A vibrating feeder for seasoning has to stand 45 to 50 mm above a table, counting a 2 mm cover sheet that lies under its feet, and this part is what it stands on. From the feeder's centre, x across and y along, it holds four M4 screws of the feeder's housing at x −18 and 26, y ±84, and four rubber buffers with M4 studs at x −15 and 30, y ±52, while M6 screws come up through the table at x −28 and 2, y ±66; the table ends at x +45. The buffers carry a 2.3 kg motor that shakes at 3,000 rpm, crumbs must not collect inside, so 2 mm plates close any open end, and five are made a year.

Rectangular tube does this with a saw and a drill. A 90 x 45 mm section with the 2 mm cover puts the feeder at 47 mm, and its side ends flush with the table's edge. It is 188 mm long, enough for the housing's outer screws at ±84 mm with 8 mm of metal beyond their holes.

The wall is 4 mm because the top wall is tapped directly for eight M4 threads. That gives one diameter of thread, and a motor shaking at 50 Hz needs at least that, along with thread locker. In a 2 mm wall each thread would have fewer than three turns.

The bottom wall has four 6.6 mm holes for the table's screws, with room inside for weld nuts. The material is 304, since spilt seasoning and wet cloths reach it every day. The ends stay open and square for their closing plates.

The model, in OpenSCAD:

```openscad
// Plinth.

$fn = 96;

CLEAR_M6 = 6.6;
PLINTH = [90, 45];
PLINTH_L = 188;
PLINTH_WALL = 4;
PLINTH_SCREWS = [for (x = [-28, 2], y = [-66, 66]) [x, y]];
CASE_SCREWS = [-18, 26];
CASE_SCREW_Y = 84;
BUFFERS = [for (x = [-15, 30], y = [-52, 52]) [x, y]];

module box_section(w, h, wall) {
    difference() {
        offset(r = wall) square([w - 2 * wall, h - 2 * wall], center = true);
        square([w - 2 * wall, h - 2 * wall], center = true);
    }
}

CASE_BOLTS = [for (x = CASE_SCREWS, s = [-1, 1]) [x, s * CASE_SCREW_Y]];

module plinth() {
    difference() {
        rotate([90, 0, 0])
            linear_extrude(PLINTH_L, center = true)
                box_section(PLINTH[0], PLINTH[1], PLINTH_WALL);
        for (p = PLINTH_SCREWS)
            translate([p[0], p[1], -PLINTH[1]])
                cylinder(h = PLINTH[1], d = CLEAR_M6);
        for (p = concat(CASE_BOLTS, BUFFERS))
            translate(p)
                cylinder(h = PLINTH[1], r = 2);  // M4
    }
}

plinth();
```
